A propeller of 171 mm drives an underwater vehicle at up to 2.5 knots. It needs a surrounding nozzle that guards it and adds thrust at low speed.
- The datum is the plane where four aluminium stays end, at 0, 90, 180 and 270 degrees. From each, a tongue 12 mm wide and 8 mm thick runs 23 mm aft, its inner face 93 mm from the axis. It has an M4 thread, radial, 14 mm behind the datum.
- The blade tips run from 26 to 52 mm behind the datum.
- A ring of fixed vanes, 178.8 mm outside and 32 mm long, starts 54 mm behind the datum. Its rim has four holes of 4.2 mm, 62 mm behind the datum and midway between the stays, for screw ends that stop it turning.
- Peak thrust of propeller and nozzle together is 160 N; the vanes pass on up to 2.8 N m.
- Sea water, and knocks in handling. Five a year.

Low speed calls for an accelerating nozzle. The inlet narrows from 198 mm to a 174 mm throat, a ratio of (198/174)² = 1.3 in area, and leaves 1.5 mm round the propeller. The length is 86 mm, half the throat's diameter.

Its inside and outside are round, so it is turned from acetal tube, which doesn't corrode and takes a knock. The outside swells to 216 mm near the front, where it has to hold the stays, and tapers to a thin trailing edge.

Four milled pockets, 8.3 mm by 20.4 mm and 23.5 mm deep, take the tongues. Their ends are round for the cutter, with 12.1 mm of straight width between. A countersunk M4 screw holds each tongue from outside.

Behind the throat a 179 mm seat takes the vane ring against a shoulder. Four more M4 screws are threaded through the wall, and their ends peg the ring. Their countersunk heads reach back to 66.5 mm behind the datum. A taper that ends at 64 mm leaves their aft edges about 2 mm proud, open to knocks, so it runs on at the same slope to 68 mm, where it is 198.9 mm across, and the heads lie flush all round.

The part in build123d (millimetres):

```python
"""Duct."""

from math import radians, tan
from build123d import *

PITCH = {3: 0.5, 4: 0.7, 5: 0.8, 6: 1.0, 8: 1.25, 10: 1.5, 20: 1.5}
CORE = {3: 2.5, 4: 3.3, 5: 4.2, 6: 5.0, 8: 6.8, 10: 8.5, 20: 18.5}
CLEAR = {3: 3.4, 4: 4.5, 5: 5.5, 6: 6.6, 8: 9.0}
SUNK_HEAD = 2.24  # ISO 10642: head over thread diameter
SUNK = 0.2  # countersunk heads lie this far under the face
AFT = Rot(0, 90, 0)  # turns z to +x


def plain(d, depth):
    return {"d": d, "depth": depth}


def clear(m, depth):
    return plain(CLEAR[m], depth)


def sunk(m, depth):
    return {**clear(m, depth), "countersink": round(SUNK_HEAD * m + 2 * SUNK, 2)}


def tapped_through(m, wall):
    return {"d": CORE[m], "depth": wall + 4 * PITCH[m], "tap": m, "tap_depth": wall + 2.2 * PITCH[m]}


def at(places, hole):
    return [(place, hole) for place in places]


def radial(x, angle, r):
    """A place on a round piece that lies along x, facing outward; the angle counts from the top toward -y."""
    return Rot(angle, 0, 0) * Pos(x, 0, r)


FIN_ANGLES, STAY_ANGLES = (45, 135, 225, 315), (0, 90, 180, 270)
STAY_R = 93
STAY_T = 12
TONGUE_L, TONGUE_T, TONGUE_SCREW_X = 23, 8, 14
DUCT_L = 86
DUCT_R = 108
THROAT_R = 87
DUCT_CROWN, DUCT_WAIST = (8, DUCT_R), (68, 99.43)  # the taper between them runs on past the heads of the vane ring's screws
DUCT_OUT = [(0, 103), (*DUCT_CROWN, 9), DUCT_WAIST, (76, 93, -22), (DUCT_L - 2, 92.5), (DUCT_L, 90.5, 2)]
VANE_SEAT_X, VANE_SEAT_R, VANE_SCREW_X = 54, 89.5, 62  # the ends of four screws in the duct peg the vanes' rim
DUCT_IN = [(0, 99), (28, THROAT_R, -39), (VANE_SEAT_X, THROAT_R), (VANE_SEAT_X, VANE_SEAT_R), (DUCT_L, VANE_SEAT_R)]
DUCT_POCKET = (TONGUE_T + 0.3, STAY_T + TONGUE_T + 0.4, TONGUE_L + 0.5)


def duct_places(x, angles):
    """Screw seats on the duct's tapered outside."""
    r = DUCT_R - (x - DUCT_CROWN[0]) * (DUCT_R - DUCT_WAIST[1]) / (DUCT_WAIST[0] - DUCT_CROWN[0]) - 0.4
    return [radial(x, a, r) for a in angles]


TONGUE_PLACES, VANE_PLACES = duct_places(TONGUE_SCREW_X, STAY_ANGLES), duct_places(VANE_SCREW_X, FIN_ANGLES)
DUCT_HOLES = [*at(TONGUE_PLACES, sunk(4, 7)), *at(VANE_PLACES, sunk(4, 3)), *at(VANE_PLACES, tapped_through(4, DUCT_WAIST[1] - VANE_SEAT_R))]


def section(outside, inside=None):
    """Half section of a turned piece from points (x, r), x rising; a third number is the radius of the arc that leads there."""
    inside = inside or [(outside[0][0], 0), (outside[-1][0], 0)]
    with BuildSketch() as half:
        with BuildLine():
            for path in (outside, inside, [outside[0], inside[0]], [outside[-1][:2], inside[-1][:2]]):
                for a, b in zip(path, path[1:]):
                    if len(b) > 2:
                        RadiusArc(a[:2], b[:2], b[2])
                    elif a[:2] != b:
                        Line(a[:2], b)
        make_face()
    return half.sketch


def hole_section(hole):
    """A hole along x, from 1 over its mouth; threads are plain, at the major diameter."""
    r = hole.get("ream", hole["d"]) / 2
    if "tap" in hole:
        mouth = [(-1, hole["tap"] / 2), (hole["tap_depth"], hole["tap"] / 2), (hole["tap_depth"], r)]
    elif "countersink" in hole:
        mouth = [(-1, hole["countersink"] / 2 + 1), (hole["countersink"] / 2 - r, r)]
    else:
        mouth = [(-1, r)]
    return section([*mouth, (hole["depth"], r), (hole["depth"] + r / tan(radians(59)), 0)])


def drill(holes):
    for place, hole in holes:
        cut = place * AFT
        revolve(cut * hole_section(hole), Axis.X.located(cut), mode=Mode.SUBTRACT)


with BuildPart() as duct:
    revolve(section(DUCT_OUT, DUCT_IN), Axis.X)
    with BuildSketch(Plane.YZ):
        with PolarLocations(STAY_R + TONGUE_T / 2, len(STAY_ANGLES)):
            SlotOverall(DUCT_POCKET[1], DUCT_POCKET[0], rotation=90)
    extrude(amount=DUCT_POCKET[2], mode=Mode.SUBTRACT)
    drill(DUCT_HOLES)

result = duct.part
```
